A locking clamp stays shut because its toggle rests past centre against this lever. Lifting the lever's tail with one finger frees it.

Datum: the lever's 2.85 mm pin, z toward the jaws, x toward the floor of the handle that houses it; mm.

- The handle is a channel, 12 wide inside at the pin and 13 farther down; a washer on the pin takes 0.6. Its floor is about 8.5 from the pin, curving away to 9.1 at z = 3.5, where it stops the lever's nose at full swing, and to 17 at the handle's end, z = −74.
- The toggle link, 6 thick and on the channel's middle plane, pivots at (−1, 32.4). When locked, its lobe rests on the lever at about x = −8, between z = −8 and −16, with about 70 N.
- A swing of 22° must push the lobe far enough to carry the link's pivot from 1 past centre to 3 before it.
- Gloved finger, 50 N at most; grit and damp. 30,000 a year.

The lever has to be stiff in a shallow space, so it is a small channel of 1 mm C45. It is pressed, drilled in line, hardened to 44 HRC against the lobe's rubbing, and blackened.

At the pin it is 11.4 mm wide, which fills the handle beside the washer and keeps it from tilting. The lobe is only 6 mm thick and would drop between walls so far apart. The channel therefore narrows to 5 mm where the lobe works, and the lobe rides on both edges.

Those edges do the releasing. The lobe is first pushed close to the pin, where the finger has the most leverage and the toggle is still loaded. A hump 20 mm below the pin then gives the rest of the throw.

The tail follows the handle's floor and stands about 20 mm out beyond its end, for the finger.

The part in FreeCAD (millimetres):

```python
"""Release lever. The origin is the handle's pivot on the moving jaw; the lever's pin, the brief's datum, lies at HANDLE_D (x, z)."""

import math
from itertools import pairwise

import FreeCAD as App
import Part
from FreeCAD import Vector

MOVING_SHEET = 2
LEVER_SHEET = 1
THROUGH = 12  # from the middle plane, past the widest wall
HANDLE_D = (-13.7, -66.5)
PIN_HALF = 8
WASHER_GAP = 0.6
LEVER_HALF = PIN_HALF - MOVING_SHEET - WASHER_GAP / 2
HUMP_HALF = 2.5
LEVER_ROWS = [(-165, 10.2, 6), (-139, 2.6, 6), (-118, -2.3, 6), (-91, -6.1, HUMP_HALF), (-78, -6.5, HUMP_HALF),
              (-68, -6.7, LEVER_HALF), (-64, -6.7, LEVER_HALF), (-53, -6.6, 4.6)]
LEVER_NOSE = [(0, -59.9), (-17.8, -59.9, 4), (-18, -66, 10), (-21.5, -76.6, 14), (-21, -82.5, 3), (-23.9, -86.5, 2), (-21.5, -90.5, 2), (-17, -94.5, 4)]
LEVER = [*LEVER_NOSE, (-12, -122, 80), (-6.5, -139, 60), (0.5, -158, 4), (12, -160)]
LEVER_PIN = dict(hole=3)


def rounded(corners):
    """An outline on XZ through corners, each with its radius; the first corner is sharp."""
    points = [Vector(c[0], 0, c[1]) for c in corners]
    edges = []
    last = points[0]
    for corner, before, at, after in zip(corners[1:], points, points[1:], points[2:] + points[:1]):
        back, on = (before - at).normalize(), (after - at).normalize()
        radius = sum(corner[2:])
        half_angle = back.getAngle(on) / 2
        cut = radius / math.tan(half_angle)
        start, end = at + back * cut, at + on * cut
        edges.append(Part.LineSegment(last, start).toShape())
        if radius:
            middle = at + (back + on).normalize() * (radius / math.sin(half_angle) - radius)
            edges.append(Part.Arc(start, middle, end).toShape())
        last = end
    edges.append(Part.LineSegment(last, points[0]).toShape())
    return Part.Wire(edges)


def row_at(rows, z):
    """The sizes at z, on smooth curves through the rows that stay level where a size repeats."""
    rates = [[(v - u) / (b[0] - a[0]) for u, v in zip(a, b)] for a, b in pairwise(rows)]
    slopes = [rates[0], *([2 * p * q / (p + q) if p * q > 0 else 0 for p, q in zip(*pair)] for pair in pairwise(rates)), rates[-1]]
    k = sum(row[0] < z for row in rows[1:-1])
    h = rows[k + 1][0] - rows[k][0]
    t = (z - rows[k][0]) / h
    return [a + (b - a) * t * t * (3 - 2 * t) + h * t * (1 - t) * (p * (1 - t) - q * t) for a, b, p, q in zip(rows[k], rows[k + 1], slopes[k], slopes[k + 1])]


def channel(rows, inset, step=3.5, front=-45):
    """The round-backed body that the lever is formed over, inset from the lever's outer face."""
    count = round((rows[-1][0] - rows[0][0]) / step)
    sections = []
    for i in range(count + 1):
        z, back, half = row_at(rows, rows[0][0] + (rows[-1][0] - rows[0][0]) * i / count)
        r = half - inset
        x1, x2 = front + inset + r, back - inset - r
        p1, p2, p3, p4 = Vector(x1, r, z), Vector(x2, r, z), Vector(x2, -r, z), Vector(x1, -r, z)
        sections.append(Part.Wire([
            Part.LineSegment(p1, p2).toShape(),
            Part.Arc(p2, Vector(x2 + r, 0, z), p3).toShape(),
            Part.LineSegment(p3, p4).toShape(),
            Part.Arc(p4, Vector(x1 - r, 0, z), p1).toShape(),
        ]))
    return Part.makeLoft(sections, True, False, False, 8)


side = Part.Face(rounded(LEVER)).translated(Vector(0, -THROUGH, 0)).extrude(Vector(0, 2 * THROUGH, 0))
pin_hole = Part.makeCylinder(LEVER_PIN["hole"] / 2, 2 * THROUGH, Vector(HANDLE_D[0], -THROUGH, HANDLE_D[1]), Vector(0, 1, 0))
side = side.cut(pin_hole)

result = channel(LEVER_ROWS, 0).cut(channel(LEVER_ROWS, LEVER_SHEET)).common(side)
Part.show(result)
```
